- Closes a pipette's digit counter from below, carries the counter's shaft, and holds the ball plunger that makes the dial click.
- Datum: the lower end of a key in the handle's bore. The key is 1.4 mm wide and reaches in to 8.47 mm from the axis. The bore is 17.8 mm there and widens downward by 0.5° a side.
- The lowest digit ring begins 0.9 mm above the datum.
- The counter's shaft is 9.6 mm across there and 9.4 mm at its end, 8.5 mm below. It needs a radial bearing and a floor.
- Ball plunger: M4 x 9, 4 to 9 N, entering radially through a 4.1 mm hole in the handle, opposite the key and 5.9 mm below the datum.
- A spring and bush, up to 4.8 mm across, enter from below along the axis whenever the pipette's head is fitted.
- Keep clear: window barbs 90° from the plunger, 3.0 to 4.6 mm below, reaching in to 8.2 mm; a slide 10.7 mm below.
- No glue. 20,000 needed yearly.

This piece goes in from below, and the ball plunger that it carries also pins it. Screwed in through the handle's wall, the plunger keeps it from dropping or turning, so no other fastener is needed.

The M4 thread needs a firm seat. The material is glass-filled PBT, and an 8 mm wide boss gives the thread about 3.9 mm of length. The hole is drilled and tapped after moulding.

A flange 1.6 mm thick fits the bore with 0.08 mm of radial play and centres the piece. A notch in it takes the handle's key, and the notch's floor meets the key's end, which sets the height. Below the flange the body is a 12.6 to 12.8 mm tube with the boss and two 1.6 mm ribs. The space between them leaves the window's barbs free.

Inside, the shaft runs in a 9.4 mm long bearing with 0.08 mm of radial play and stands on a floor. The hole in the floor is 6.2 mm, flared to 7.6 mm below, to lead the spring and bush in.

The part in CadQuery (millimetres):

```python
"""Counter retainer.

z = 0 is its lower end, 10.2 mm below the datum; z points up, and x toward the ball plunger.
The _X values are heights along the pipette, on which the datum is at 141.2.
"""

import math
import cadquery as cq

DRAFT = 0.6
SLOPE = math.tan(math.radians(DRAFT))
HANDLE_X = 106.5
BORE_R = 9.2
DIGIT_PITCH = 6
UNITS_X = 154.1
HUB_R = 4.7
RETAINER_X, RETAINER_KEY_X, HUB_X = 131, 141.2, 132.7
CLICK_X = 135.3
CLICK_D = 4


def turned(points):
    """Revolves (radius, z) about z."""
    return cq.Workplane("XZ").polyline(points).close().revolve(360, (0, 0, 0), (0, 1, 0))


def pad(plane, u, v, wide, high, deep):
    """A rectangular pad or pocket about its middle, with draft."""
    return cq.Workplane(plane).moveTo(u, v).rect(wide, high).extrude(deep, taper=DRAFT)


def down(z):
    return cq.Plane(origin=(0, 0, z), xDir=(1, 0, 0), normal=(0, 0, -1))


def bore_r(x):
    return BORE_R - (x - HANDLE_X) * math.tan(math.radians(0.5))


top = UNITS_X - 2 * DIGIT_PITCH - 0.1 - RETAINER_X
rim = bore_r(RETAINER_X + top) - 0.08
floor = HUB_X - RETAINER_X - 0.1

retainer = turned([(0, 0), (6.3, 0), (6.4, top - 1.6), (10, top - 1.6), (10, top), (0, top)])
for angle, wide in ((0, 2 * CLICK_D), (120, 1.6), (240, 1.6)):
    lug = pad(down(top), 7.5, 0, 5, wide, top)
    retainer = retainer.union(lug.rotate((0, 0, 0), (0, 0, 1), angle))

retainer = (
    retainer
    .intersect(turned([(0, 0), (rim - top * SLOPE, 0), (rim, top), (0, top)]))
    .cut(turned([
        (0, 0), (3.8, 0), (3.1, floor - 0.6), (3.1, floor),
        (HUB_R + 0.08, floor), (HUB_R + 0.17, top), (0, top),
    ]))
    .cut(pad(down(top), -rim, 0, 1, 1.5, RETAINER_X + top - RETAINER_KEY_X))
    .cut(cq.Workplane("YZ").moveTo(0, CLICK_X - RETAINER_X).circle(CLICK_D / 2).extrude(10))
)

result = retainer
```
